On our welding robot the torch is held between two half-shells. The rear one is settled; please design the front one, which comes off whenever the torch is changed.

Origin: the torch's axis, at the lower end of its gripping land; x points forward. The land is 32 mm in diameter and 37 mm high, and above it the body widens to 38 mm. The rear shell is 56 mm wide and ends 0.5 mm behind the axis. It has four M5 threads, 12 mm deep, at 21.5 mm to each side and at heights of 9 and 28 mm.

The hose package tugs at the torch with up to 100 N. The body is glass-filled nylon, so it needs an even grip. Heat and spatter come from below, and the screws must not catch on the work. 200 a year.

A half-shell in 6061, profiled from plate and drilled on edge, suits 200 a year without tooling. Near the arc it keeps its grip where a plastic shell would creep.

The shell fills the land's full 37 mm height, which spreads the squeeze over the nylon. It is 56 mm wide to match the rear half. Its 32 mm bore stops 0.5 mm short of the axis, so a 1 mm gap stays between the halves and the screws pull on the torch, not metal on metal.

In front of the bore 8 mm of metal remains, for a depth of 24 mm. Four 5.5 mm holes have counterbores 10 mm wide and 9 mm deep, which sink the M5 heads out of harm's way. An M5 × 25 screw then reaches 9.5 mm into the rear threads.

The front corners are rounded to 10 mm, so they catch less on the work.

CAD program (build123d, mm):

```python
"""Torch clamp cap."""

from dataclasses import dataclass
from build123d import *

TORCH_GRIP_D = 32
CLAMP_H = 37
CLAMP_W = 56
CLAMP_FRONT = 24
CLAMP_GAP = 1
PITCH = {2: 0.4, 2.5: 0.45, 3: 0.5, 4: 0.7, 5: 0.8, 6: 1, 8: 1.25, 10: 1.5, 12: 1.75}
CLEAR = {2.5: 2.9, 3: 3.4, 4: 4.5, 5: 5.5, 6: 6.6, 8: 9, 10: 11, 12: 14}
X = Vector(1, 0, 0)
Z = Vector(0, 0, 1)
CUT = Mode.SUBTRACT


@dataclass(frozen=True)
class Holes:
    """Like holes, each a mouth and the way in. thread: tapped depth; head: a counterbore's diameter and depth."""
    mouths: list
    d: float
    depth: float
    thread: float = 0
    blind: bool = False
    reamed: bool = False
    sink: float = 0
    head: tuple = None
    fine: float = 0

    pitch = property(lambda h: h.fine or PITCH[h.d])
    core = property(lambda h: h.d - h.pitch if h.thread else h.d)


def frame(origin, z_dir=Z, x_dir=None):
    return Location(Plane(origin=origin, x_dir=x_dir, z_dir=z_dir))


def outline(profile):
    """Radius and height of each corner of a turned profile given as (diameter, z) or (diameter, z, chamfer)."""
    spots, out = [Vector(p[0] / 2, p[1]) for p in profile], []
    for k, (p, here) in enumerate(zip(profile, spots)):
        sides = (spots[k - 1], spots[(k + 1) % len(spots)])
        out += [here + (s - here).normalized() * p[2] for s in sides] if len(p) > 2 else [here]
    return [(v.X, v.Y) for v in out]


def turned(profile, mode=Mode.ADD, at=Location()):
    """Revolves a profile about the z axis of a place."""
    plane = Plane(at * Location(Plane.XZ))
    with BuildSketch(plane) as section:
        Polygon(*outline(profile), align=None)
    revolve(section.sketch, Axis(plane.origin, plane.y_dir), mode=mode)


def about(size, centre=0):
    return centre - size / 2, centre + size / 2


def drill(*patterns):
    """Cuts hole patterns, with their threads, countersinks, counterbores and drill points."""
    for h in patterns:
        wall = [(h.d, -1)]
        if h.sink:
            wall = [(h.sink, -1), (h.sink, 0), (h.d, (h.sink - h.d) / 2)]
        if h.head:
            wall = [(h.head[0], -1), h.head, (h.d, h.head[1])]
        if h.thread and h.blind:
            wall += [(h.d, h.thread), (h.core, h.thread)]
        point = 0.18 * h.core if h.blind else 0
        profile = [(0, -1), *wall, (wall[-1][0], h.depth), (0, h.depth + point)]
        with BuildPart(mode=Mode.PRIVATE) as tool:
            turned(profile)
        add([frame(*mouth) * tool.part for mouth in h.mouths], mode=CUT)


CLAMP_SCREWS_Z = (9, CLAMP_H - 9)


def jaw_outline(depth, width, bore, corner, gap=CLAMP_GAP):
    """Half of a split clamp: the bore lies about the origin, and the back of the jaw toward +x."""
    with BuildSketch() as shape:
        with Locations((gap / 2, 0)):
            Rectangle(depth - gap / 2, width, align=(Align.MIN, Align.CENTER))
        fillet(shape.vertices().group_by(Axis.X)[-1], corner)
        Circle(bore / 2, mode=CUT)
    return shape.sketch


def jaw_mouths(x, way, pitch, heights):
    return [(Vector(x, y, z), way) for y in sorted(set(about(pitch))) for z in heights]


def torch_cap_outline():
    return jaw_outline(CLAMP_FRONT, CLAMP_W, TORCH_GRIP_D, 10)


def torch_cap_holes():
    return {"pinch": Holes(jaw_mouths(CLAMP_FRONT, -X, CLAMP_W - 13, CLAMP_SCREWS_Z), CLEAR[5], CLAMP_FRONT, head=(10, 9))}


with BuildPart() as cap:
    extrude(torch_cap_outline(), CLAMP_H)
    drill(*torch_cap_holes().values())

result = cap.part
```
